A 550 mm robot has a folded chassis below and a folded bridge at the shoulders. I need the corner posts that join them, four to a robot and twenty a year, preferably all alike.

Heights are above the floor. The chassis floor's top is at 21.5 mm and the bridge's underside at 419 mm; both have 1.5 mm inside bends at their walls. Every fixing point lies 8.5 mm from the post's outer corner and takes an M3 screw, driven where nobody can hold a nut.

- Side faces, all posts: chassis at 36 and 58, a rib at 255, bridge at 382 and 404.
- Rear faces: panels at 50, 80, 110, 170, 270 and 390.
- Front faces: a tray at 154 and 286.

With both shoulder drives stalled, a post carries about 25 N along its length. Indoor use.

Two faces at right angles need fixing points, so an angle section does the job without any folding. I take 15 x 15 x 1.5 mm aluminium angle, saw it to 392 mm and drill it in a jig.

Strength does not set the size: 25 N on the 36 mm² left beside a hole is 0.7 MPa. The threads do. Nobody can hold a nut, so each hole is 4.2 mm for a pressed-in M3 nut or standoff. At 8.5 mm from the corner, 4.4 mm of metal remains between the hole and the leg's edge.

The length leaves 2.5 mm below and 3 mm above, so the ends clear the bends.

To make all four alike, I mirror the hole pattern about the middle, at 220 mm. The side leg gets holes at 35, 162 and 184 mm each way, and the other leg at 50, 66, 110, 140 and 170. Any post then fits any corner when turned end for end, at the price of some unused holes.

The part in build123d (millimetres):

```python
"""Upright."""

from build123d import *

CLINCH = 4.2
UPRIGHT = 15
UPRIGHT_T = 1.5
UPRIGHT_L = 392
GAUGE = 8.5
UPRIGHT_ENDS, UPRIGHT_RIB, UPRIGHT_COVER, UPRIGHT_TRAY, UPRIGHT_BACK, UPRIGHT_DOOR = (162, 184), 35, 50, 66, (110, 140), 170  # holes from its middle
UPRIGHT_FACE = (UPRIGHT_COVER, UPRIGHT_TRAY, *UPRIGHT_BACK, UPRIGHT_DOOR)

with BuildPart() as upright:
    with BuildSketch():
        Rectangle(UPRIGHT, UPRIGHT_T, align=Align.MIN)
        Rectangle(UPRIGHT_T, UPRIGHT, align=Align.MIN)
    extrude(amount=UPRIGHT_L / 2, both=True)
    for plane, heights in ((Plane.YZ, (UPRIGHT_RIB, *UPRIGHT_ENDS)), (Plane.XZ, UPRIGHT_FACE)):
        with BuildSketch(plane):
            with Locations(*[(GAUGE, k * z) for k in (-1, 1) for z in heights]):
                Circle(CLINCH / 2)
        extrude(amount=UPRIGHT_T, both=True, mode=Mode.SUBTRACT)

result = upright.part
```
